Two road wheels of a tracked robot hang between a pair of beams, which rock together on a post. The part wanted is the pin on which they rock.

- Datum: middle of the post, along the pin's axis.
- The post holds two bronze bushes of 25 mm bore, from 22 to 44 mm on each side. Their bores close by 0.04 mm when pressed in, and their flanges end at ±45.8 mm.
- Beams: 8 mm plates. The outer one has a 20 mm bore; the inner one has a countersunk hole for an M8 screw.
- The pin turns with the beams, 15° each way.
- Load: 2.9 kN across the pin, shock included.
- The inner beam comes off for changing wheels.
- Mud and water. 40 a year.

The pin turns with the beams, so it is fixed to them and runs free in the post. It is turned from C45.

Bare C45 rusts in mud and water, and bronze wears if it runs dry. The pin has neither a seal nor a grease way, so it goes in with waterproof grease, which also fills the space between the bushes. At every wheel change the inner beam is off and the pin draws out of the post; pin and bushes are then wiped clean and greased again. Its outer end is painted with the beam, after pressing. The running part is masked: paint 0.05 mm thick would add 0.1 mm to its diameter, more than its play.

The running part is 24.9 mm. The bushes close to 24.96 mm, which leaves 0.06 mm of play. It is 92 mm long and sets the distance between the beams: the bush flanges measure 91.6 mm, so 0.4 mm is left for rocking freely.

At the outer end a 20.06 mm spigot, 8 mm long, presses into the beam. The inner end is flat with an M8 thread 18 mm deep, so one screw frees the pin from that beam.

Strength isn't critical. Half the load acts 17 mm from the middle of a beam: 1,450 × 17 / 1,516 = 16 MPa.

CAD program (OpenSCAD, mm):

```openscad
// Bogie pivot.

$fn = 96;

PITCH = 1.25;  // M8
BUSH_RUN = 0.1;  // taken off a pin in a pressed bronze bush, whose bore closes by 0.04
GRIP = 0.03;  // added to the radius of a shaft that is pressed in
LEAD_IN = 0.5;
BEAM_T = 8;
WHEEL_HALF = 45;

half = WHEEL_HALF + 1;
eps = 0.01;

// A shaft from z upward in two steps of [diameter, end], with a lead-in at both ends.
module stepped(z, steps, edge = LEAD_IN) {
    r0 = steps[0][0] / 2;
    r1 = steps[1][0] / 2;
    z0 = steps[0][1];
    z1 = steps[1][1];
    rotate_extrude()
        polygon([
            [0, z], [r0 - edge, z], [r0, z + edge], [r0, z0],
            [r1, z0], [r1, z1 - edge], [r1 - edge, z1], [0, z1]
        ]);
}

// A blind hole upward from a face at z = 0.
module drilled(d, depth) {
    translate([0, 0, -eps])
        cylinder(d = d, h = depth + eps);
}

// A blind thread, with the tap drill three pitches deeper.
module tapped(m, depth) {
    drilled(m, depth);
    drilled(m - PITCH, depth + 3 * PITCH);
}

// It goes in with waterproof grease; only its outer end is painted.
module bogie_pivot() {
    difference() {
        stepped(-half, [[25 - BUSH_RUN, half], [20 + 2 * GRIP, half + BEAM_T]]);
        translate([0, 0, -half])
            tapped(8, 18);
    }
}

bogie_pivot();
```
